The moving gantry of a router is a rectangle of strut channel, and this piece makes each corner rigid. Four a machine, 1,200 a year.

At a corner the long beam lies above with its mouth down, and the end member lies below at right angles with its mouth up. Both are 41.3 mm wide with 22.2 mm mouths, and their faces are 6 mm apart. Datum is where their centrelines cross. M10 spring nuts can sit anywhere in either mouth. The end member runs under the beam to its far side.

Along the end member a motor base leaves 120 mm free from datum; along the beam it is 93 mm, for at the rear right corner a carriage roller comes that near under the beam. If one side of the gantry jams, the corner takes 95 N m in the horizontal plane. Buyers assemble it with ordinary spanners.

This is a flat L with its inner corner filled, laser cut from 6 mm S235 to suit the gap, and zinc plated. Each arm takes two M10 bolts in 11 mm holes: at 0 and 51 mm along the beam, going up, and at 45 and 90 mm along the end member, going down.

The bolt at the crossing looks blocked by the member below, but its 16 mm head drops into the 22.2 mm mouth. It must therefore be tightened before the end member goes on.

Two bolts 45 mm apart resist 95 N m with 2.1 kN each, by friction. At a coefficient of 0.15 that needs 14 kN of clamp, so the bolts matter more than the plate. The sloping edge leaves it 78 mm wide at the first bolt of the end member, where the stress stays under 20 MPa. Overall it is 92.65 x 128.65 mm.

CAD program (CadQuery, mm):

```python
"""Gusset."""

import cadquery as cq

CLEAR = {4: 4.5, 5: 5.5, 6: 6.6, 8: 9, 10: 11, 12: 12.5}

STRUT = 41.3
HALF = STRUT / 2
FLAT = 6
GUSSET_UP, GUSSET_DOWN = (0, 51), (45, 90)

corners = [(-HALF, -HALF), (72, -HALF), (72, HALF), (HALF, 108), (-HALF, 108)]
holes = [(s, 0) for s in GUSSET_UP] + [(0, s) for s in GUSSET_DOWN]

result = (
    cq.Workplane("XY")
    .polyline(corners)
    .close()
    .extrude(FLAT / 2, both=True)
    .edges("|Z")
    .fillet(2)
    .faces(">Z")
    .workplane(origin=(0, 0, 0))
    .pushPoints(holes)
    .hole(CLEAR[10])
)
```
